The wrist body is the link between a robot's fifth and sixth axes, which cross at right angles. Hoses run through it along the sixth axis. Origin at the crossing, x along the sixth axis to the tool, y along the fifth.

- It hangs on one side only, from a steel hub: spigot 98 mm, face at y = -54, eleven M4 screws and two 4 mm dowels on a 110 mm circle.
- Tool side: crossed roller bearing 70 x 100 x 13, its inner end at x = 66.1. A retainer with six M4 screws and two 4 mm dowels on a 110 mm circle clamps it.
- Shaft seal 55 x 68 x 8 from x = 27 to 35.
- Two meshing mitre gears, 91 mm across, run inside in oil, one on each axis.
- Behind x = 20, keep all space above y = -27 free for the hoses.
- Loads: 170 N m about the fifth axis; 600 N at the tool face, 100 mm from the crossing.
- 1,500 a year.

The gears only mesh well if both axes truly meet, so I want the two seats in one piece. It is sand-cast in A356-T6, then bored along both axes.

Toward the hub it is a disc of 61 mm radius that ends at y = -29, and the space beside it stays open for the hoses. Toward the tool it becomes a round housing, 122 mm across at the bearing. That leaves 11 mm around the 100 mm seat, enough for M4 threads on the 110 circle, but only 4 mm toward the hub, where the face at y = -54 cuts the round flat. No screw stands there: the nearest two are 30 degrees to either side.

The bearing's seat is 12.9 mm deep, so the ring stands 0.1 mm proud and the retainer clamps it. The gear room is 93 mm, about 1 mm clear of the gears, and the 98 mm hub seat lets one gear in from the side.

At 170 N m the hub joint must hold 170/0.055 = 3.1 kN. Eleven M4 screws at 5 kN each, with friction of 0.12, hold 6.6 kN.

The part in CadQuery (millimetres):

```python
"""Wrist body."""

import math
import cadquery as cq

PITCH = {3: 0.5, 4: 0.7, 5: 0.8, 6: 1, 8: 1.25, 10: 1.5, 12: 1.75, 16: 2}  # ISO 261
LEAD_IN = 0.5
TAP_RUN_OUT = 2.5  # pitches of core hole under a thread
DRAFT = 1 / 50


def polar(radius, angle, centre=(0, 0)):
    return centre[0] + radius * math.cos(math.radians(angle)), centre[1] + radius * math.sin(math.radians(angle))


def circle(d, count, first=0, centre=(0, 0), without=()):
    return [polar(d / 2, first + 360 * k / count, centre) for k in range(count) if k not in without]


SMALL_DOWEL = (4, 10, 6)
DOWEL_PLAY = 0.02  # one hole is reamed this much under, the other over
J6_BEARING = (70, 100, 13)
SLEEVE_SEAL = (55, 68, 8)
NIP = 0.1
J5_MARK = 270
BODY_R, BODY_Y, BODY_X, BODY_SPIGOT = 61, (-54, -29), (24, 79), 98
HUB_HOLES, HUB_DOWELS, RETAINER_HOLES = circle(110, 12, without=(0,)), circle(110, 2, 105), circle(110, 6, 30)
RETAINER_X = BODY_X[1] + NIP
J6_BEARING_X = RETAINER_X - J6_BEARING[2]


def ridged(us, half):
    """A rectangle whose two upright sides have draft from the parting at v = 0."""
    return [(us[0], -half), (us[1], -half), (us[1] + DRAFT * half, 0), (us[1], half), (us[0], half), (us[0] - DRAFT * half, 0)]


def core_hole(d):
    return {8: 6.8, 12: 10.2}.get(d, round(d - PITCH[d], 1))


def reamer_pilot(d):
    return round(d) - (0.2 if d < 13 else 0.25)


def threads(body, face, places, d, depth):
    return body.copyWorkplane(face).pushPoints(places).cboreHole(core_hole(d), d, depth, depth + TAP_RUN_OUT * PITCH[d])


def dowel_holes(body, face, places, size):
    d, length, held = size
    depth = held + 0.5
    return body.copyWorkplane(face).pushPoints(places).cboreHole(reamer_pilot(d), d - DOWEL_PLAY, depth, depth + 1)


def zero_mark(place, way):
    """Each joint has a dimple on both links. In line, they give its zero to well within one turn of the motor, and the encoder gives the rest."""
    return cq.Workplane(cq.Plane(origin=place, normal=way)).circle(1).extrude(-1)


def wrist_body_casting():
    disc = (
        cq.Workplane("XZ", origin=(0, BODY_Y[0] - 9, 0))
        .circle(BODY_R)
        .extrude(-(BODY_Y[1] + 0.5 - BODY_Y[0] + 9))
        .faces(">Y").edges().fillet(7)
    )
    disc = disc.intersect(cq.Workplane("YZ").polyline(ridged((-100, BODY_Y[1] - 2), 100)).close().extrude(100, both=True))

    body = (
        cq.Workplane("XY")
        .polyline([(BODY_X[0], 0), (BODY_X[0], 28), (BODY_X[0] + 1, 42.5), (40, BODY_R - 3), (BODY_X[1], BODY_R), (BODY_X[1], 0)])
        .close()
        .revolve(360, (0, 0, 0), (1, 0, 0))
    )
    body = body.edges(cq.selectors.NearestToPointSelector((40, 0, 0))).fillet(8)
    body = body.edges(cq.selectors.NearestToPointSelector((BODY_X[0] + 1, 0, 0))).fillet(4)

    sections = []
    for x, half in ((10, 57), (BODY_X[1], 50)):
        corners = ridged((BODY_Y[0] - 9, BODY_Y[1] - 4), half)
        section = cq.Sketch().polygon(corners + corners[:1]).vertices("<Y or >Y").fillet(3)
        sections.append(section.moved(cq.Location(cq.Vector(0, 0, x))))
    web = cq.Workplane("YZ").placeSketch(*sections).loft()

    below = cq.Workplane("XY").box(200, 80 + BODY_Y[0], 200).translate((0, (BODY_Y[0] - 80) / 2, 0))
    return body.union(disc).union(web).cut(below)


SLEEVE_SEAL_X = BODY_X[0] + 3
RETAINER_DOWELS = circle(110, 2, 60)  # they centre the retainer, which holds a shaft seal of its own

hub_face = cq.Workplane("XZ", origin=(0, BODY_Y[0], 0))
retainer_face = cq.Workplane("YZ", origin=(BODY_X[1], 0, 0))

# hub seat
hub_seat = (
    cq.Workplane("XY")
    .polyline([
        (0, BODY_Y[0]),
        (BODY_SPIGOT / 2 + LEAD_IN, BODY_Y[0]),
        (BODY_SPIGOT / 2, BODY_Y[0] + LEAD_IN),
        (BODY_SPIGOT / 2, BODY_Y[0] + 18.5),
        (0, BODY_Y[0] + 18.5),
    ])
    .close()
    .revolve(360, (0, 0, 0), (0, 1, 0))
)

# J6 bearing seat, mitre gear room, seal seat and passage
seal_face_x = SLEEVE_SEAL_X + SLEEVE_SEAL[2]
bore = (
    cq.Workplane("XY")
    .polyline([
        (BODY_X[1], 0),
        (BODY_X[1], J6_BEARING[1] / 2 + LEAD_IN),
        (BODY_X[1] - LEAD_IN, J6_BEARING[1] / 2),
        (J6_BEARING_X, J6_BEARING[1] / 2),
        (J6_BEARING_X, 93 / 2),
        (seal_face_x, 93 / 2),
        (seal_face_x, SLEEVE_SEAL[1] / 2 + LEAD_IN),
        (seal_face_x - LEAD_IN, SLEEVE_SEAL[1] / 2),
        (SLEEVE_SEAL_X, SLEEVE_SEAL[1] / 2),
        (SLEEVE_SEAL_X, (SLEEVE_SEAL[0] + 1.5) / 2),
        (SLEEVE_SEAL_X - 4, (SLEEVE_SEAL[0] + 1.5) / 2),
        (SLEEVE_SEAL_X - 4, 0),
    ])
    .close()
    .revolve(360, (0, 0, 0), (1, 0, 0))
)

mark_x, mark_z = polar(BODY_R, J5_MARK)
way_x, way_z = polar(1, J5_MARK)

body = wrist_body_casting().cut(hub_seat).cut(bore)
body = threads(body, hub_face, HUB_HOLES, 4, 10.5)
body = dowel_holes(body, hub_face, HUB_DOWELS, SMALL_DOWEL)
body = body.cut(zero_mark((mark_x, BODY_Y[0] + 4, mark_z), (way_x, 0, way_z)))
body = threads(body, retainer_face, RETAINER_HOLES, 4, 10)
body = dowel_holes(body, retainer_face, RETAINER_DOWELS, SMALL_DOWEL)

result = body
```
